A gear pump in a tank of ice cream mix is driven from outside through the tank's wall. The shaft stays with the motor when the pump is taken off for washing, so the pump's seal slides over its end each time.

Distances run back from the front face of the pump's body, on which a 6 mm cover lies.

- 0 to 12: drive gear, 12 thick, with a hexagonal hole 8 across flats.
- 12 to 19: pump body, bore 10.2.
- 19 to 24: rubber lip seal for a 10 mm shaft.
- 24 to 74: seat, wall and neck, with holes of 14 or more.
- 84 to 99: coupling, bore 10, with an M4 set screw at 90.

The motor gives 1 N m, at most 2, at 200 rpm. The front end is wet with mix. Volume is 300 a year.

Seal, body and coupling all want 10 mm, so the shaft is 10 mm stainless 304, turned to 97 mm. It starts 0.5 behind the pump's face and ends 1.5 short of the coupling's middle.

The gear end is a milled hexagon, 7.9 across flats and 11.6 long, which slips into the gear's 8 mm hole. Its corners are the danger to the seal. They are trimmed by turning that end to 8.4 mm first, and a 2 mm long cone then lifts the lip to 10. To grip a 10 mm shaft the lip is made smaller than the shaft, and its lead-in should start at 8.4 or less. Turned only to 9, the corners would be 0.6 too large across and could cut the lip at any washing. At 8.4 the flats are still 2.9 wide and drive the gear.

At 2 N m the hexagon's inscribed circle sees 16 × 2,000 / (π × 7.9³) = 21 MPa, so strength decides nothing here.

At the rear a flat, 12 long and 1 deep, gives the set screw a seat. A burr raised there stays below the full diameter, and the coupling still comes off.

The model, in build123d:

```python
"""Pump shaft, along z from its front end, which lies 0.5 behind the front face of the pump's body. The seal passes the hexagon, whose corners are trimmed for it, and rides up a cone."""

from build123d import *

CUT = Mode.SUBTRACT


def pair(half, middle=0):
    return (middle - half, middle + half)


NECK_END = 614
TANK_SIZE = (190, 320, 170)
TANK_Y = 250
TANK_END = TANK_Y + TANK_SIZE[1]
PUMP_BODY = 24
PUMP_SEAT = 6
PUMP_GEAR = 12
PUMP_HEX = 8
PUMP_FLATS = PUMP_GEAR - 0.4
PUMP_CORNERS = 8.4  # across the hexagon's trimmed corners: the largest start for the lip of a 10 mm seal
PUMP_Y = TANK_END - PUMP_SEAT - PUMP_BODY
COUPLING = (25, 30)
COUPLING_Y = NECK_END + 10
SHAFT_FLAT = 12


def outline(plane, points):
    """A closed sketch through corners (u, v), rounded corners (u, v, radius) and arcs (through u, v, to u, v)."""
    with BuildSketch() as shape:
        with BuildLine():
            runs = [[points[0][:2]]]
            for point in [*points[1:], points[0]]:
                if len(point) == 4:
                    ThreePointArc(runs[-1][-1], point[:2], point[2:])
                    runs.append([point[2:]])
                elif point[:2] != runs[-1][-1]:
                    runs[-1].append(point[:2])
            for run in runs:
                if len(run) > 1:
                    Polyline(*run)
        make_face()
        for u, v, radius in (point for point in points if len(point) == 3):
            fillet(shape.vertices().sort_by_distance((u, v, 0))[0], radius)
    return plane * shape.sketch


def block(xs, ys, zs, mode=Mode.ADD):
    with Locations((sum(xs) / 2, sum(ys) / 2, sum(zs) / 2)):
        Box(abs(xs[1] - xs[0]), abs(ys[1] - ys[0]), abs(zs[1] - zs[0]), mode=mode)


def turned(points, mode=Mode.ADD):
    """Revolves corners given as (diameter, z) about z."""
    revolve(outline(Plane.XZ, [(d / 2, *rest) for d, *rest in points]), Axis.Z, mode=mode)


length = COUPLING_Y + COUPLING[1] / 2 - 1.5 - PUMP_Y - 0.5
with BuildPart() as shaft:
    turned([(0, 0), (7.5, 0), (PUMP_CORNERS, 0.75), (PUMP_CORNERS, PUMP_FLATS), (10, PUMP_FLATS + 2), (10, length - 0.5), (9, length), (0, length)])
    block((4, 6), pair(5), (length - SHAFT_FLAT, length), CUT)
    with BuildSketch():
        Circle(8)
        RegularPolygon((PUMP_HEX - 0.1) / 2, 6, major_radius=False, mode=CUT)
    extrude(amount=PUMP_FLATS, mode=CUT)

result = shaft.part
```
